A servo's middle case holds the motor below and gears above; heights run from the servo's base, x from mid-length toward the output. Covers meet it at 5.8 (40.8 x 20.1 outside, with the lower cover's 38.9 x 18.2 lip, cut away round the corner screws, standing inside up to 6.6) and 26.4 (38.4 x 17.7 inside), with four 2 mm screws at x ±18, y ±7.75. It locates a 17 mm motor (x -9.8, face 21.4, nose 5, 1.6 hole at x -15.3, pinion up to 24.5), a 4 x 1.8 bush (x -0.95, from 21.4), a 2 mm pin (x -10.35, from 26), a 5 mm bearing bore (x 10.3, 26.5 to 29, 132 N sideways), a board (top 3.4, 1.7 hole at x 13, y 4.8) and a grommet 5.2 wide and 2.8 high in the end wall nearest the output, centred at 4.8, clearing wheels of 15.4 round the bush (23.3 to 24.3), 17.2 round the bearing (from 26.5) and 15.7 round the pin (24.8 to 26, hollow 7.8 wide to 28.6, with a pinion that rests on the pin's socket at 28.4); 50,000 yearly.

So many seats in one piece, 50,000 times a year, call for injection moulding. PBT with 30% glass keeps the gear centres steady as humidity changes. The walls round the motor and the deck are 1.2 mm, with 0.55° of draft.

The pin stands almost over the motor's shaft, so a 7 mm hood bridges the pinion, with a 1.1 mm roof, and carries the pin's socket. It fits the upper wheel's hollow with 0.4 mm a side and is cut away where the lower wheel passes.

The bearing slides on a 4.96 mm stub above a 5.9 mm pedestal. Its load gives 132 x 5.15 / 20 = 34 MPa at the foot, and ribs run from there to the walls. A 2.8 mm core from below avoids a thick lump.

A peg in the motor's 1.6 mm hole stops the can turning, and a curved wall steadies it. A cross-shaped stay with a peg holds the board. The stay's arms are 1.5 mm thick at the deck and taper to 1.15 mm at the board, so the cross's inner corners lie 0.82 mm from its axis and the 1.5 mm peg stands wholly on it. Arms of 1.2 mm would taper to 0.85 mm, and the peg would overhang those corners by 0.15 mm and catch in the mould. The deck may sink a little above the thicker arms, where nothing seats. Lips 0.9 mm high pilot the upper cover, and stop short where wheels and screws need the room.

CAD program (CadQuery, mm):

```python
"""Middle case."""

import math
import cadquery as cq

LENGTH = 40.8
WIDTH = 20.1
CORNER = 1.2
DRAFT = 0.55
SHUT_DRAFT = 3.5  # where steel shuts on steel
ROOT_R, BLEND_R = 0.3, 0.6  # inside corners
LEAD_IN = 0.3
SEAM_LOW, SEAM_TOP = 5.8, 26.4
SEAM_BEVEL = 0.1
WALL, COVER_WALL = 1.2, 1.0
SKIRT = 0.85
PILOT_PLAY = 0.02  # a side, between the lips and the top cover
SCREW_X, SCREW_Y = 18, 7.75
POST_R = 2.0
SCREW_HOLE = 2.2
OUTPUT_X = 10.3
MESH_A = dict(module=0.3, pinion=9, wheel=50, shift=0.35, face=1.0)  # motor to gear A, at the finest hob's module
MESH_B = dict(module=0.4, pinion=9, wheel=38, shift=0.35, face=1.2)  # gear A to gear B
MESH_OUT = dict(module=0.5, pinion=12, wheel=33, shift=0.3)  # gear C to the output


def centres(mesh):
    """The distance between a mesh's axes."""
    return mesh["module"] * (mesh["pinion"] + mesh["wheel"]) / 2


CENTRE_X = OUTPUT_X - centres(MESH_OUT)
MOTOR_X = CENTRE_X - centres(MESH_A)
END_X = CENTRE_X - centres(MESH_B)  # the end pin stands beyond the motor's axis, so that gear A drops past its socket
SOCKET_D, BUSH_BOSS_D = 3.8, 6.2  # bosses round the end pin and round the centre pin's bushes
DECK_Z, DECK_T = 22.6, 1.2
LIP_T, LIP_H = 0.9, 0.9
LIP_GAP, LIP_OUTPUT_GAP = 2.8, 3.4  # the lips end this far short of the screws and gear pins, and of the output's axis
HOOD_D, HOOD_ROOM_Z, HOOD_Z, SOCKET_Z = 7, 24.9, 26, 28.4
PASS_GAP, WALL_GAP = 0.2, 0.3  # between a wheel's tips and the end pin's sockets, and the walls
PEDESTAL_D, PEDESTAL_CORE, PEDESTAL_RIB_Z = 5.9, 2.8, 25.9
INNER_RIB = 0.8
CRADLE_X, CRADLE_H, CRADLE_PLAY = 5.5, 9, 0.15  # curved wall beside the motor and its gap for glue
PEG_D = 1.5
PEG_H = 1.2
MOTOR_PEG, BOARD_PEG = (MOTOR_X - 5.5, 0), (13, 4.8)
STAY_W, STAY_T = 3.2, 1.5  # the cross-shaped stay that the board lies on; its arms taper, and still carry the whole peg
FLOOR = 1.0
LAP_H = 0.8
PIN_D = 2
PIN_SLIP = 0.02
BUSH_D = 4
BUSH_L = 1.8
BUSH_PROUD = 0.15
PLASTIC_PRESS = 0.07
FACE_GAP = 0.5
BREAK = 0.1
MOUTH = 0.15
GEAR_A_Z = DECK_Z - DECK_T + BUSH_L + MESH_A["face"] + BREAK  # each gear's height is that of its pinion's shoulder
OUTPUT_Z = GEAR_A_Z + MESH_B["face"] + 2 * FACE_GAP
END_PIN_Z = HOOD_Z
LOWER_BORE, LOWER_WIDTH = 5, 2.5  # lower bearing
STUB_SLIP = 0.04
MOTOR_D = 17
MOTOR_L = 18
MOTOR_Z = DECK_Z - DECK_T
NOSE_D = 5
BOARD_Z = MOTOR_Z - MOTOR_L  # its bare side lies on the motor, its parts face down
NECK_W = 5.2
NECK_L = 1.5
NOTCH_H = 2.5
COLLAR_T = 1.0
LEAD_Z = 4.8


def lean(height, angle=DRAFT):
    """How far a drafted wall moves in over a height."""
    return height * math.tan(math.radians(angle))


TOP_INSET = lean(SEAM_TOP - SEAM_LOW)  # the case narrows toward the upper seam


def between_posts(inset, radius, blend=0.0):
    """The outline less the four screw posts; blend rounds the corners where a post meets a wall."""
    plan = (
        cq.Sketch()
        .rect(LENGTH - 2 * inset, 2 * (SCREW_Y - radius))
        .rect(2 * (SCREW_X - radius), WIDTH - 2 * inset)
        .clean()
        .reset()
        .vertices("not(>X or <X or >Y or <Y)")
        .fillet(radius)
        .reset()
    )
    if blend:
        plan = plan.vertices(">X or <X or >Y or <Y").fillet(blend).reset()
    return plan


def drafted(z, depth, plan):
    """A drafted block from a height; plan gives its outline, moved in by a distance."""
    far = plan(lean(abs(depth))).moved(cq.Location(cq.Vector(0, 0, depth)))
    return cq.Workplane("XY", origin=(0, 0, z)).placeSketch(plan(0.0), far).loft(ruled=True)


def room(z, depth, plan):
    """What a core takes out: drafted from its plan, with a round edge at its far end."""
    return drafted(z, depth, plan).faces(">Z" if depth > 0 else "<Z").edges().fillet(ROOT_R)


def cone(z, height, diameter, place, angle=DRAFT):
    """A round piece with that diameter at z, drafted over its height, up or down."""
    return cq.Solid.makeCone(
        diameter / 2,
        diameter / 2 - lean(abs(height), angle),
        abs(height),
        cq.Vector(place[0], place[1], z),
        cq.Vector(0, 0, math.copysign(1, height)),
    )


def disc(z, height, diameter, place):
    """A straight round piece, up or down from z."""
    return cq.Workplane("XY", origin=(place[0], place[1], z)).circle(diameter / 2).extrude(height)


def wheel_d(mesh):
    """The tip diameter of a mesh's wheel."""
    return mesh["module"] * (mesh["wheel"] + 2 - 2 * mesh["shift"])


SCREWS = [(x, y) for x in (-SCREW_X, SCREW_X) for y in (-SCREW_Y, SCREW_Y)]
OUTPUT, CENTRE, END, MOTOR = (OUTPUT_X, 0), (CENTRE_X, 0), (END_X, 0), (MOTOR_X, 0)


def hood_room():
    """The room round the motor's nose and pinion."""
    bore = NOSE_D / 2
    points = [(0, MOTOR_Z), (bore + LEAD_IN, MOTOR_Z), (bore, MOTOR_Z + LEAD_IN), (bore, DECK_Z),
              (bore - lean(HOOD_ROOM_Z - DECK_Z, SHUT_DRAFT), HOOD_ROOM_Z), (0, HOOD_ROOM_Z)]
    return cq.Workplane("XZ", origin=(MOTOR_X, 0, 0)).polyline(points).close().revolve(360, (0, 0), (0, 1))


under, middle = DECK_Z - DECK_T, (SEAM_LOW + SEAM_TOP) / 2
lip_out = TOP_INSET + COVER_WALL + PILOT_PLAY


def deck(moved_in):
    """The sunken deck's outline."""
    inset = lip_out + LIP_T + moved_in
    post = POST_R + moved_in

    def at_post(v):
        x, y, _ = v.toTuple()
        return math.hypot(abs(x) - SCREW_X, abs(y) - SCREW_Y) < post + 0.01

    plan = cq.Sketch().rect(LENGTH - 2 * inset, WIDTH - 2 * inset)
    plan = plan.push(SCREWS).circle(post, mode="s").reset().clean()
    for place, mesh, gap in ((CENTRE, MESH_A, 2 * WALL_GAP), (END, MESH_B, WALL_GAP + BREAK), (OUTPUT, MESH_OUT, WALL_GAP)):
        plan = plan.push([place]).circle(wheel_d(mesh) / 2 + gap - moved_in).reset().clean()
    # Inward corners grow as the walls move in, outward ones shrink
    plan = plan.reset().vertices().filter(lambda v: not at_post(v)).fillet(BLEND_R + moved_in)
    return plan.reset().vertices().filter(at_post).fillet(BLEND_R - moved_in).reset()


# Walls and posts, open below, with the rebate for the bottom cover
case = (
    cq.Workplane("XY", origin=(0, 0, SEAM_LOW))
    .placeSketch(cq.Sketch().rect(LENGTH, WIDTH).vertices().fillet(CORNER).reset())
    .extrude(SEAM_TOP - SEAM_LOW, taper=DRAFT)
    .faces("<Z or >Z")
    .edges()
    .chamfer(SEAM_BEVEL)
)
case = case.cut(room(SEAM_LOW, under - SEAM_LOW, lambda d: between_posts(WALL + d, POST_R + 0.1 + d, BLEND_R - d)))
case = case.cut(drafted(SEAM_LOW, LAP_H + 0.2, lambda d: between_posts(SKIRT + d, POST_R + 0.1 + d)))
for screw in SCREWS:
    for height in (SEAM_LOW - middle, SEAM_TOP - middle):
        case = case.cut(cone(middle, height, SCREW_HOLE, screw, -DRAFT))

# Lips that pilot the top cover, and the sunken deck inside them; both give way to the wheels
side_y, end_x = WIDTH / 2 - lip_out, LENGTH / 2 - lip_out
lip_x, lip_y = SCREW_X - LIP_GAP, SCREW_Y - LIP_GAP
lip_spans = [  # x from, x to, y to
    (-lip_x, END_X - LIP_GAP, side_y),
    (END_X + LIP_GAP, CENTRE_X - LIP_GAP, side_y),
    (CENTRE_X + LIP_GAP, OUTPUT_X - LIP_OUTPUT_GAP, side_y),
    (OUTPUT_X + LIP_OUTPUT_GAP, lip_x, side_y),
    (-end_x, POST_R - SCREW_X, lip_y),
    (SCREW_X - POST_R, end_x, lip_y),
]
lips = cq.Workplane("XY", origin=(0, 0, SEAM_TOP))
for x0, x1, y1 in lip_spans:
    x, y = (x0 + x1) / 2, (LIP_OUTPUT_GAP + y1) / 2
    lips = lips.pushPoints([(x, y), (x, -y)]).rect(x1 - x0, y1 - LIP_OUTPUT_GAP)
lips = lips.extrude(LIP_H, taper=DRAFT).faces(">Z").edges().chamfer(LEAD_IN)
case = case.union(lips).cut(room(SEAM_TOP + LIP_H, DECK_Z - SEAM_TOP - LIP_H, deck))

# The motor seats on the deck: a peg clocks it, and a curved wall steadies the can
case = case.union(disc(under, LEAD_IN - PEG_H, PEG_D, MOTOR_PEG).faces("<Z").edges().chamfer(LEAD_IN))
can_d = MOTOR_D + 2 * CRADLE_PLAY
cradle_web = (
    cq.Workplane("XY", origin=(MOTOR_X + CRADLE_X + COVER_WALL / 2, 0, under))
    .rect(COVER_WALL, WIDTH - WALL)
    .extrude(-CRADLE_H, taper=DRAFT)
)
cradle = (
    cq.Workplane("XY", origin=(MOTOR_X + CRADLE_X + LENGTH / 2, 0, under))
    .rect(LENGTH, LENGTH)
    .extrude(-CRADLE_H, taper=DRAFT)
    .intersect(cone(under, -CRADLE_H, can_d + 2 * COVER_WALL, MOTOR))
    .union(cradle_web)
    .cut(cone(under, -CRADLE_H, can_d, MOTOR, -DRAFT))
)
case = case.union(cradle)

# Hood over the motor pinion: it carries the end pin, and gives way to wheel A
hood = (
    cq.Workplane(obj=cone(DECK_Z, HOOD_Z - DECK_Z, HOOD_D, END))
    .union(cone(HOOD_Z, SOCKET_Z - HOOD_Z, SOCKET_D, END))
    .cut(cone(SOCKET_Z, DECK_Z - SOCKET_Z, wheel_d(MESH_A) + 2 * PASS_GAP, CENTRE))
)
case = case.union(hood).cut(hood_room())
case = case.cut(disc(END_PIN_Z, SOCKET_Z - END_PIN_Z, PIN_D + PIN_SLIP, END))
case = case.cut(cone(SOCKET_Z, -MOUTH, PIN_D + PIN_SLIP + 2 * MOUTH, END, 45))

# Seat of the centre pin's bush; its floor ends at the motor's can
mouth = under + BUSH_L - BUSH_PROUD
case = case.union(cone(DECK_Z, mouth - DECK_Z, BUSH_BOSS_D, CENTRE))
case = case.union(disc(under, -FLOOR, BUSH_BOSS_D, CENTRE).cut(disc(under, -FLOOR, can_d + COVER_WALL, MOTOR)))
case = case.cut(disc(under, BUSH_L, BUSH_D - PLASTIC_PRESS, CENTRE))
case = case.cut(cone(mouth, -MOUTH, BUSH_D - PLASTIC_PRESS + 2 * MOUTH, CENTRE, 45))

# Pedestal of the lower bearing, ribbed to the walls and cored from below
case = case.union(cone(OUTPUT_Z, DECK_Z - OUTPUT_Z, PEDESTAL_D, OUTPUT, -DRAFT))
rib_h = PEDESTAL_RIB_Z - DECK_Z
rib_foot = INNER_RIB + 2 * lean(rib_h)
rib_l = (LENGTH - WALL) / 2 - OUTPUT_X
case = case.union(
    cq.Workplane("XY", origin=(OUTPUT_X, 0, DECK_Z)).rect(rib_foot, WIDTH - WALL).extrude(rib_h, taper=DRAFT)
)
case = case.union(
    cq.Workplane("XY", origin=(OUTPUT_X + rib_l / 2, 0, DECK_Z)).rect(rib_l, rib_foot).extrude(rib_h, taper=DRAFT)
)
stub_top = OUTPUT_Z + LOWER_WIDTH
case = case.union(disc(OUTPUT_Z, LOWER_WIDTH, LOWER_BORE - STUB_SLIP, OUTPUT).faces(">Z").edges().chamfer(LEAD_IN))
case = case.cut(cone(under, stub_top - FLOOR - under, PEDESTAL_CORE, OUTPUT))

# Stay and peg of the board's far end
for size in ((STAY_W, STAY_T), (STAY_T, STAY_W)):
    case = case.union(
        cq.Workplane("XY", origin=(*BOARD_PEG, under)).rect(*size).extrude(BOARD_Z - under, taper=DRAFT)
    )
case = case.union(disc(BOARD_Z, -PEG_H, PEG_D, BOARD_PEG).faces("<Z").edges().chamfer(LEAD_IN))

# Upper part of the grommet's notch; it has the neck's width at the seam and narrows toward its end
case = case.cut(
    cq.Workplane("XY", origin=(LENGTH / 2, 0, SEAM_LOW))
    .rect(2 * (NECK_L + COLLAR_T), NECK_W)
    .extrude(LEAD_Z + NOTCH_H / 2 - SEAM_LOW, taper=SHUT_DRAFT)
)

result = case
```
